Design the middle section of a micro servo's case. It holds motor and angle sensor below a deck and gears above it. Datum: middle of the lower seam, z up, all axes at y = 0.

- Outline at that seam: 22.9 x 12.2 mm. The top cover sits at z = 9.7 and needs locating.
- Motor, from below, x = −6.4: can 8 (along x) x 10, front face at z = 9.5 with its edge rounded 0.7, bush 3.6 across and 0.6 high.
- Potentiometer, from below, x = 5.2: top face at z = 9.1, bush 2.6 across and 1.8 high. Its body, 3.6 deep, spans x = −0.1 to 10.1 and y = ±4.9, with 2.3 chamfers on the two corners at +x and 0.3 round the top face; its legs reach x = −1.1, below z = 6.1. Two hooks at ±y, 2 wide and 0.5 thick, outer faces 4.6 from its axis, catch 1.15 above that face and bend inward 0.5.
- Gear pin, x = −1.4: 1 mm, lower end at z = 8, up to 25 N sideways at the deck; the top cover holds its upper end, from z = 17.15. Its 8.6 mm gear rests at z = 10.25 and needs 0.25 free below, 1.25 to 2.25 from the axis.
- The gear on the potentiometer's axis rests at z = 11.1.
- 1.2 mm screws and 1.35 mm pegs share the corners (±10.25, ±4.9).

Dry use; 500,000 a year.

All three axes must keep their distances, so one piece carries them. I mould it in PA6, which fills thin walls well, with both rooms cored from below at 0.5° draft.

The deck is 1 mm thick, down to 0.5 mm over the motor. Bores drawn 0.02 mm under size take out the play of both bushes and the pin, but are no sure hold: moulded to ±0.036 mm, a bush's bore can come out 0.016 mm too wide. So the motor is glued in as well, and the hooks hold the potentiometer. The pin's blind hole is 2.25 mm deep, in a 2.4 mm boss that hangs below the deck beside the rooms' partition. A collar of 2.3 mm carries the first gear, and the deck round it is sunk 0.1 mm to give the free 0.25 mm. A boss of 4.2 mm carries the other gear.

The hooks' slots leave 0.03 mm a side, so they also stop the potentiometer turning. Their mouths are chamfered below.

The deck stands 0.4 mm above the upper seam and locates the cover. The corner holes taper from 1.5 mm along with the outer wall, so the 0.45 mm left outside them stays constant.

The part in CadQuery (millimetres):

```python
"""Middle case. Origin: the middle of the lower seam.

The named levels (seams, deck, feet, PIN_Z, MOTOR_Z and the stages' z) count from the servo's base, 3.5 below.
"""

from math import radians, tan
import cadquery as cq

OUTPUT_X = 5.2
PIN_CENTRES = 6.6  # output to gear pin
MOTOR_CENTRES = 5  # gear pin to motor
PIN_X = OUTPUT_X - PIN_CENTRES
MOTOR_X = PIN_X - MOTOR_CENTRES
CASE_L, CASE_W = 22.9, 12.2  # at the lower seam, where it is widest
CORNER_R = 0.5
WALL, INNER_R = 1, 0.3
DRAFT = 0.5
SLOPE = tan(radians(DRAFT))
FIT = 0.05  # a side, where one piece locates another
LEAD_IN = 0.15
SEAM = 0.1  # the broken edge that marks each seam
LOWER_SEAM = 3.5
UPPER_SEAM = 13.2
MIDDLE_H = UPPER_SEAM - LOWER_SEAM
COVER_INSET = MIDDLE_H * SLOPE  # what the draft takes off between the seams
LIP_T = 0.5  # the cover's rim round the deck
DECK_TOP = 13.6
DECK_UNDER = DECK_TOP - WALL
MOTOR_SEAT_R, MOTOR_SEAT_L, MOTOR_SEAT_H, WHEEL_GAP = 4.5, 7.6, 0.3, 0.3
SHAFT_BOSS_D = 4.2  # it carries the second gear
POCKET_CHAMFER = 0.4
PARTITION_T, PARTITION_FOOT = 0.9, 9
PIN_BOSS_D, PIN_BOSS_FOOT = 2.4, 10.5
GATE_RELIEF_D, GATE_RELIEF_DEPTH = 4.6, 0.1  # in the deck, under the first gear's gates
HOOK_PLAY = 0.03  # a side, of the potentiometer's hooks in their slots
SCREW_X, SCREW_Y = 10.25, 4.9
POST_R = 1.5
POST_HOLE_D = 1.5  # in the middle case, at its wide lower end
SCREWS = [(-SCREW_X, -SCREW_Y), (SCREW_X, SCREW_Y)]
PEGS = [(-SCREW_X, SCREW_Y), (SCREW_X, -SCREW_Y)]
STAGES = [
    {"wheel_d": 8.6, "z": 13.75},  # motor pinion to first gear
    {"wheel_d": 10.64, "z": 14.6},  # first to second gear
]
HUB_D = 2.3  # thrust collars
PRESS = 0.02  # bore under shaft
BORE_LEAD_IN = 0.1
PIN_D = 1
PIN_Z = 11.5
MOTOR_D = 10
MOTOR_FLATS = 8
MOTOR_BUSH_D = 3.6
MOTOR_BUSH_H = 0.6
MOTOR_Z = DECK_TOP - MOTOR_BUSH_H  # its front face
POT_BUSH_D = 2.6
HOOK_Y = 4.6
HOOK_W = 2
HOOK_T = 0.5
HOOK_GAP = 0.5


def case_outline(inset):
    return cq.Sketch().rect(CASE_L - 2 * inset, CASE_W - 2 * inset).vertices().fillet(CORNER_R)


def room_outline(inset, post_r=POST_R):
    """The inside of the case, between its four corner posts."""
    return (
        cq.Sketch()
        .rect(CASE_L - 2 * inset, CASE_W - 2 * inset)
        .push(SCREWS + PEGS)
        .circle(post_r, mode="s")
        .reset()
        .clean()
        .vertices()
        .fillet(CORNER_R)
    )


def motor_outline(grow=0):
    return cq.Sketch().circle(MOTOR_D / 2 + grow).rect(MOTOR_FLATS + 2 * grow, 2 * MOTOR_D, mode="i")


def cylinder(d, height, x, z):
    return cq.Workplane("XY", origin=(x, 0, z)).circle(d / 2).extrude(height)


def lead_in(d, x, y, z, way, size=BORE_LEAD_IN):
    """The cone that eases the mouth of a hole at height z; the hole runs up (1) or down (-1) from there."""
    return cq.Solid.makeCone(d / 2 + size, d / 2 - size, 2 * size, cq.Vector(x, y, z), cq.Vector(0, 0, way))


def room(outline, height):
    """A drafted room above z = 0, rounded where its walls meet its roof."""
    return (
        cq.Workplane("XY")
        .placeSketch(outline)
        .extrude(height, taper=DRAFT)
        .faces(">Z")
        .edges()
        .fillet(INNER_R)
    )


def hook_slots(z, grow=0):
    """They clock the potentiometer, and leave its hooks room to bend inward."""
    length = HOOK_T + HOOK_GAP + HOOK_PLAY
    y = HOOK_Y - HOOK_T - HOOK_GAP + length / 2
    return (
        cq.Workplane("XY", origin=(OUTPUT_X, 0, z))
        .pushPoints([(0, y), (0, -y)])
        .rect(HOOK_W + 2 * (HOOK_PLAY + grow), length + 2 * grow)
    )


deck, under, face = DECK_TOP - LOWER_SEAM, DECK_UNDER - LOWER_SEAM, MOTOR_Z - LOWER_SEAM
pocket = (
    cq.Workplane("XY", origin=(MOTOR_X, 0, 0))
    .placeSketch(motor_outline(FIT + face * SLOPE))
    .extrude(face, taper=DRAFT)
    .faces(">Z")
    .edges()
    .chamfer(POCKET_CHAMFER)
)
case = (
    cq.Workplane("XY")
    .placeSketch(case_outline(0))
    .extrude(MIDDLE_H, taper=DRAFT)
    .faces(">Z")
    .edges()
    .chamfer(SEAM)
)

# the deck stands proud and locates the top cover; its bosses carry the gears
deck_plate = (
    cq.Workplane("XY", origin=(0, 0, MIDDLE_H))
    .placeSketch(room_outline(COVER_INSET + LIP_T + FIT, POST_R + FIT))
    .extrude(deck - MIDDLE_H)
    .faces(">Z")
    .edges()
    .chamfer(LEAD_IN)
)
seat_outline = (
    cq.Sketch()
    .circle(MOTOR_SEAT_R)
    .rect(MOTOR_SEAT_L, CASE_W, mode="i")
    .push([(PIN_X - MOTOR_X, 0)])
    .circle(STAGES[0]["wheel_d"] / 2 + WHEEL_GAP, mode="s")
    .reset()
)
motor_seat = cq.Workplane("XY", origin=(MOTOR_X, 0, deck)).placeSketch(seat_outline).extrude(MOTOR_SEAT_H)
relief_z = deck - GATE_RELIEF_DEPTH
case = (
    case.union(deck_plate)
    .union(motor_seat)
    .cut(cylinder(GATE_RELIEF_D, GATE_RELIEF_DEPTH, PIN_X, relief_z))
    .union(cylinder(HUB_D, STAGES[0]["z"] - DECK_TOP + GATE_RELIEF_DEPTH, PIN_X, relief_z))
    .union(cylinder(SHAFT_BOSS_D, STAGES[1]["z"] - DECK_TOP, OUTPUT_X, deck))
)

# rooms of potentiometer and motor, with the partition and the pin's boss between them
partition_h = DECK_UNDER - PARTITION_FOOT
partition_foot_t = PARTITION_T - 2 * partition_h * SLOPE
partition = (
    cq.Workplane("XZ", origin=(MOTOR_X + (MOTOR_FLATS + PARTITION_T) / 2, 0, PARTITION_FOOT - LOWER_SEAM))
    .polyline(
        [
            (-partition_foot_t / 2, 0),
            (partition_foot_t / 2, 0),
            (PARTITION_T / 2, partition_h),
            (-PARTITION_T / 2, partition_h),
        ]
    )
    .close()
    .extrude((CASE_W - WALL) / 2, both=True)
)
case = (
    case.cut(room(room_outline(WALL), under))
    .union(partition)
    .union(cylinder(PIN_BOSS_D, DECK_UNDER - PIN_BOSS_FOOT, PIN_X, PIN_BOSS_FOOT - LOWER_SEAM))
    .cut(pocket)
)

# slots for the potentiometer's hooks
case = case.cut(hook_slots(under).extrude(deck - under))
case = case.cut(hook_slots(under - FIT, LEAD_IN + FIT).extrude(2 * LEAD_IN, taper=45))

# the bushes of motor and potentiometer and the gear pin are pressed in, which fixes the centres; holes for screws and pegs
for x, d, z in ((MOTOR_X, MOTOR_BUSH_D - PRESS, face), (OUTPUT_X, POT_BUSH_D - PRESS, under)):
    case = case.cut(cylinder(d, STAGES[1]["z"] - DECK_UNDER, x, z))
    case = case.cut(cq.Workplane(obj=lead_in(d, x, 0, z, 1, LEAD_IN)))
case = case.cut(cylinder(PIN_D - PRESS, STAGES[0]["z"] - PIN_Z, PIN_X, PIN_Z - LOWER_SEAM))
case = case.cut(cq.Workplane(obj=lead_in(PIN_D - PRESS, PIN_X, 0, STAGES[0]["z"] - LOWER_SEAM, -1)))
for x, y in SCREWS + PEGS:
    hole = cq.Solid.makeCone(POST_HOLE_D / 2, POST_HOLE_D / 2 - COVER_INSET, MIDDLE_H, cq.Vector(x, y, 0))
    case = case.cut(cq.Workplane(obj=hole))
    case = case.cut(cq.Workplane(obj=lead_in(POST_HOLE_D, x, y, 0, 1)))

result = case
```
